- 300 a year, one for each painting robot.
- It sits on the base motor's shaft and drives a large gear that turns the whole arm.
- Datum: the motor's flange face, positive along the shaft.
- Shaft: 22 mm, with a 30 mm collar up to 12 mm and its end at 55 mm; 6 mm key from 14 to 53 mm; M6 thread in the end.
- A hardened washer 32 mm across and 5 mm thick is available for the shaft's end.
- Mating gear: module 2, 88 teeth, axis 111 mm away, teeth from 45 to 61 mm.
- The motor goes in with the pinion mounted, through a 56 mm hole.
- Torque up to 20.5 N m, reversing; up to 2500 rpm; in grease.

A centre distance of 111 mm at module 2 asks for 111 teeth in all, so the pinion gets 23. Its tip circle of 50 mm passes the 56 mm hole with 3 mm to spare all round.

The teeth run from 43 to 62 mm. They overlap the mating gear by 2 mm at one end and 1 mm at the other, so small errors in height don't shorten the contact. At 20.5 N m they carry 20.5 / 0.023 = 890 N. A pinion tooth meets its load almost four times as often as a wheel tooth, so I use 16MnCr5, hobbed and case hardened.

A 38 mm hub reaches back to the shaft's collar. Along the 39 mm key, the pressure on the hub is 1860 / (2.5 × 39) = 19 MPa. The broached keyway leaves 6.7 mm under the tooth roots.

The pinion ends 7 mm beyond the shaft. The end washer therefore clamps the pinion against the collar and never touches the shaft. The bore is ground after hardening.

The model, in FreeCAD:

```python
"""J1 pinion."""

import math

import FreeCAD as App
import Part
from FreeCAD import Vector

ORIGIN = Vector(0, 0, 0)
AXIS = Vector(0, 0, 1)
LEAD = 0.6  # lead-in chamfer of seats and spigots
KEY_HIGH = {3: 1.2, 4: 1.5, 5: 2, 6: 2.5}  # DIN 6885: what the key stands above its shaft
J1_MODULE = 2
J1_PINION_TEETH = 23
PRESSURE = math.radians(20)


def half_tooth(module, teeth, r, backlash):
    """Half the angle that an involute tooth takes up at radius r."""
    base = module * teeth / 2 * math.cos(PRESSURE)
    roll = math.acos(min(base / r, 1))
    return (math.pi / 2 - backlash / module) / teeth + math.tan(PRESSURE) - PRESSURE - math.tan(roll) + roll


def spline(points):
    curve = Part.BSplineCurve()
    curve.interpolate(points)
    return curve.toShape()


def tooth_gap(module, teeth, z, backlash):
    """The outline of one gap, with its middle on +x."""
    pitch = module * teeth / 2
    root, start, out = pitch - 1.25 * module, max(pitch * math.cos(PRESSURE), pitch - 1.25 * module), pitch + 1.3 * module
    flanks = []
    for way in (1, -1):
        flank = []
        for r in (root, start, (3 * start + pitch) / 4, pitch, (pitch + out) / 2, out):
            a = way * (math.pi / teeth - half_tooth(module, teeth, r, backlash))
            flank.append(Vector(r * math.cos(a), r * math.sin(a), z))
        flanks.append(flank)
    left, right = flanks
    edges = [Part.makeLine(left[0], right[0])]
    if start > root:
        edges.append(Part.makeLine(right[0], right[1]))
    edges += [spline(right[1:]), Part.makeLine(right[-1], left[-1]), spline(left[:0:-1])]
    if start > root:
        edges.append(Part.makeLine(left[1], left[0]))
    return Part.Wire(edges)


def spur_gaps(module, teeth, z0, z1, backlash=0.1):
    """The gaps of spur teeth from z0 to z1, one tooth on +x; backlash is off each tooth."""
    outline = tooth_gap(module, teeth, z0 - 0.01, backlash)
    gap = Part.Face(outline).extrude(Vector(0, 0, z1 - z0 + 0.02))
    return [gap.rotated(ORIGIN, AXIS, (k + 0.5) * 360 / teeth) for k in range(teeth)]


def keyway(width, bore, z0, z1):
    return Part.makeBox(bore / 2 + KEY_HIGH[width] + 0.3, width + 0.02, z1 - z0, Vector(0, -width / 2 - 0.01, z0))


BORE = 22
KEY = 6
BOTTOM, TEETH_Z0, TOP = 12, 43, 62
HUB_R = 19
TIP_R = J1_MODULE * (J1_PINION_TEETH + 2) / 2

J1_PINION = [
    (BORE / 2, BOTTOM + LEAD),
    (BORE / 2 + LEAD, BOTTOM),
    (HUB_R - LEAD, BOTTOM),
    (HUB_R, BOTTOM + LEAD),
    (HUB_R, TEETH_Z0 - 1),
    (HUB_R + 1, TEETH_Z0),
    (TIP_R, TEETH_Z0),
    (TIP_R, TOP),
    (BORE / 2 + LEAD, TOP),
    (BORE / 2, TOP - LEAD),
]
half_section = Part.Face(Part.makePolygon([Vector(r, 0, z) for r, z in J1_PINION + J1_PINION[:1]]))
blank = half_section.revolve(ORIGIN, AXIS, 360)

J1_KEYWAY = keyway(KEY, BORE, BOTTOM - 1, TOP + 1)

result = blank.cut(spur_gaps(J1_MODULE, J1_PINION_TEETH, TEETH_Z0, TOP) + [J1_KEYWAY]).removeSplitter()
Part.show(result)
```
